A block of battery packs, 3.8 kg in all, lies between two discs 158 mm apart in an underwater vehicle's dry hull and can slide out to one side; this part keeps it in. It screws to two plastic cradles whose faces stand 7 mm beyond the packs. Each has two M3 inserts, 30 mm above and below the hull's axis and 3.5 mm from its disc. A foam pad, 100 × 70 × 10 mm, is glued to the inner face. The heads of M4 screws stand out from both discs level with the axis and 78 mm to its side, just where this part passes. When the vehicle rolls on its side, the packs push with 37 N. Service staff remove it to change packs. Twenty a year.

A flat strip is enough, and I laser-cut it from 1.52 mm 5052 sheet. It is 157.5 mm long, which leaves 0.5 mm between the discs, and 72 mm wide, just more than the foam.

Across the 151 mm between screws, 37 N spread over the foam's 100 mm bends it by 37 × (151 / 4 − 100 / 8) = 934 N·mm, or 0.93 N·m. On 72 × 1.52² / 6 = 27.7 mm³ that is 34 MPa, far below the sheet's yield of about 190. The squeezed foam isn't counted here. It can push several times harder than the packs, so it has to be a soft grade; it also keeps the packs from rattling.

Each end has a notch 40 mm wide and about 20 mm deep, clear of the M4 heads on the discs. The four 3.4 mm holes lie in the ears beside the notches. The strip is the same either way up, but the foam must face the packs: fitted inside out, the strip leaves them 7 mm of play. The corners are rounded to 4 mm.

CAD program (FreeCAD, mm):

```python
"""Battery gate."""

import FreeCAD as App
import Part
from FreeCAD import Vector

BREAK = 0.5
ROD_L = 158
PACK_L = 140
PACK_PLAY = 2
GATE_T = 1.52
GATE_W = 72
GATE_SCREW_Y = 30
GATE_NOTCH = 40
CLEAR = {3: 3.4, 4: 4.5, 5: 5.5}


def rounds(d, t, spots=((0, 0),)):
    return [Part.makeCylinder(d / 2, t, Vector(x, y, 0)) for x, y in spots]


def slab(w, h, r, t, spots=((0, 0),)):
    slabs = []
    for x, y in spots:
        box = Part.makeBox(w, h, t, Vector(x - w / 2, y - h / 2, 0))
        uprights = [e for e in box.Edges if abs(e.Vertexes[0].Z - e.Vertexes[1].Z) > t / 2]
        slabs.append(box.makeFillet(r, uprights))
    return slabs


def corners(x, y, centre=(0, 0)):
    return [(centre[0] + a * x, centre[1] + b * y) for a, b in ((1, 1), (-1, 1), (-1, -1), (1, -1))]


CRADLE_FLOOR = (ROD_L - PACK_L) / 2 - PACK_PLAY
GATE_SCREW_Z = CRADLE_FLOOR / 2
GATE_SCREWS = corners(ROD_L / 2 - GATE_SCREW_Z, GATE_SCREW_Y)

gate = slab(ROD_L - BREAK, GATE_W, 4, GATE_T)[0]
gate = gate.cut(slab(GATE_NOTCH, GATE_NOTCH, 6, GATE_T, [(-ROD_L / 2, 0), (ROD_L / 2, 0)]))  # clear of the M4 heads on the discs
gate = gate.cut(rounds(CLEAR[3], GATE_T, GATE_SCREWS))

result = gate.removeSplitter()
Part.show(result)
```
